Between the axles of a small field rover hang two battery trays, which also tie the axle frames together.

Take the datum midway between the joint bolts, with x across the rover, y along it and z up.
- Axle frames clamp on at y = ±37 through 2 mm plates: M4 bolts at x = ±52, z = 0.
- Pivot screw heads, 7.6 mm across, reach 1.1 mm past those faces at x = ±30, z = -10.
- Motor leads and their plugs pass at x = 0, z = 1, through 16 mm.
- Pack: 135 x 46 x 24 mm, 0.35 kg, lying across at y = -7, held by two 12 mm straps at x = ±35.
- In one of the two trays, a circuit board on three M3 screws at x = 0 and ±60, y = 25.
- User brackets: 4 mm holes at 10 mm pitch.
- The axle frames' tops lie at z = 17, and springs pass just above them; the ground is at z = -86, and 55 mm must stay clear.
- Drive thrust between axles: 36 N.
- Spray and mud; 1,000 a year.

A cross-shaped blank folded up on four sides gives floor, joint faces and end walls in one piece. I use 2 mm 5052 aluminium, punched, folded and anodised.

The tray is 146 x 74 x 43 mm outside. That leaves 3.5 mm at each end of the pack and sets the floor 60 mm above the ground. The corners stay open by 0.2 mm, with a small relief above each bend, so nothing needs welding; the thrust of 36 N is small for the folded walls.

The pack sits off-centre, which leaves a strip for the circuit board. Its screws use ordinary grid holes. Four slots, 12.4 x 2.5 mm, let the straps pass under the floor, and the grid holes beside them are left out. Holes of 10 mm clear the pivot heads. The 4 mm grid also drains the floor, though it lets spray in from below.

The model, in CadQuery:

```python
"""Battery basket. The model's z = 0 is the floor's underside, 26 below the brief's datum; constants ending in _Z are heights above the ground."""

import math
import cadquery as cq

SHEET = 2
BEND_R = 2
GRID, GRID_D = 10, 4  # mounting grid
AXLE_PITCH = 150
DECK_Z = 130
SPACER_L = 25
BASKET_Z = DECK_Z - SHEET - SPACER_L  # top of the axle frames and of the trays
BASKET_L = 72
BASKET_CORNER = 8
BAY_Z, BAY_W = 60, 146  # battery basket: its underside is the ground clearance
BAY_L, BAY_H = AXLE_PITCH - BASKET_L - 2 * SHEET, BASKET_Z - BAY_Z
BAY_GAP, BAY_RELIEF = 0.2, 0.7  # corner gap; corner relief beyond the bend
PIVOT_X = 30
PIVOT_Z = 76
PIVOT_ROOM = 10
WALL_ROWS = [PIVOT_Z + k * GRID for k in range(3)]
JOINT_X, JOINT_Z, JOINT_HOLE = 52, WALL_ROWS[1], 4.5
TRUNK_Z = 87
TRUNK_HOLE = 16
PACK_Y = -7
STRAP_X = 35
STRAP_T = 1
STRAP_SLOT = (12.4, 2.5)
STRAP_SPAN = 38
STRAP_SLOTS = [(sx * STRAP_X, PACK_Y + sy * (STRAP_SPAN + STRAP_T) / 2) for sx in (1, -1) for sy in (1, -1)]
UP = (True, True, False)


def row(count):
    return [(k - (count - 1) / 2) * GRID for k in range(count)]


def perforated(xs, ys, special=(), free=()):
    """Holes (x, y, d): the grid, less what the special holes and the free fields (x, y, width, height) displace."""
    grid = [(x, y, GRID_D) for x in xs for y in ys
            if all(math.hypot(x - a, y - b) >= (d + GRID_D) / 2 + SHEET for a, b, d in special)
            and all(abs(x - a) >= (w + GRID_D) / 2 + SHEET or abs(y - b) >= (h + GRID_D) / 2 + SHEET for a, b, w, h in free)]
    return grid + list(special)


def sized(points, d):
    return [(x, y, d) for x, y in points]


PIVOTS = [(s * PIVOT_X, PIVOT_Z) for s in (1, -1)]
JOINT_HOLES = [(s * JOINT_X, JOINT_Z, JOINT_HOLE) for s in (1, -1)]
BAY_FLOOR_HOLES = perforated(row(13), row(6), free=[(*at, *STRAP_SLOT) for at in STRAP_SLOTS])
BAY_WALL_HOLES = perforated(row(13), WALL_ROWS, [*sized(PIVOTS, PIVOT_ROOM), *JOINT_HOLES, (0, TRUNK_Z, TRUNK_HOLE)])
BAY_END_HOLES = perforated(row(6), WALL_ROWS)


def discs(holes, plane="XY", less=0):
    """A sketch of the holes, their second coordinate counted from less."""
    sketch = cq.Workplane(plane)
    for x, y, d in holes:
        sketch = sketch.moveTo(x, y - less).circle(d / 2)
    return sketch


def channel(width, height, length):
    """A U of sheet along x: the outside of its web lies on z = 0, and its legs point up."""
    outer = cq.Workplane("XY").box(length, width, height, centered=UP).edges("|X and <Z").fillet(BEND_R + SHEET)
    inner = (
        cq.Workplane("XY", origin=(0, 0, SHEET))
        .box(length, width - 2 * SHEET, height - SHEET, centered=UP)
        .edges("|X and <Z").fillet(BEND_R)
    )
    return outer.cut(inner)


bend, inside = BEND_R + SHEET, SHEET + BAY_GAP


def walled(width, length):
    """A channel with its two walls lengthened above the bends."""
    walls = (
        cq.Workplane("XY", origin=(0, 0, bend + BAY_RELIEF))
        .pushPoints([(0, s * (width - SHEET) / 2) for s in (1, -1)])  # the walls close the corners
        .box(length - 2 * inside, SHEET, BAY_H - bend - BAY_RELIEF, centered=UP)
    )
    return channel(width, BAY_H, length - 2 * bend).union(walls)


bay = walled(BAY_L, BAY_W).union(walled(BAY_W, BAY_L).rotate((0, 0, 0), (0, 0, 1), 90))
bay = bay.edges(">Z").filter(lambda e: e.Length() < 1.5 * SHEET).fillet(BASKET_CORNER)
bay = (
    bay.cut(discs(BAY_FLOOR_HOLES).extrude(SHEET))
    .cut(discs(BAY_WALL_HOLES, "XZ", BAY_Z).extrude(BAY_L, both=True))
    .cut(discs(BAY_END_HOLES, "YZ", BAY_Z).extrude(BAY_W, both=True))
    .cut(cq.Workplane("XY").pushPoints(STRAP_SLOTS).slot2D(*STRAP_SLOT).extrude(SHEET))
)

result = bay
```
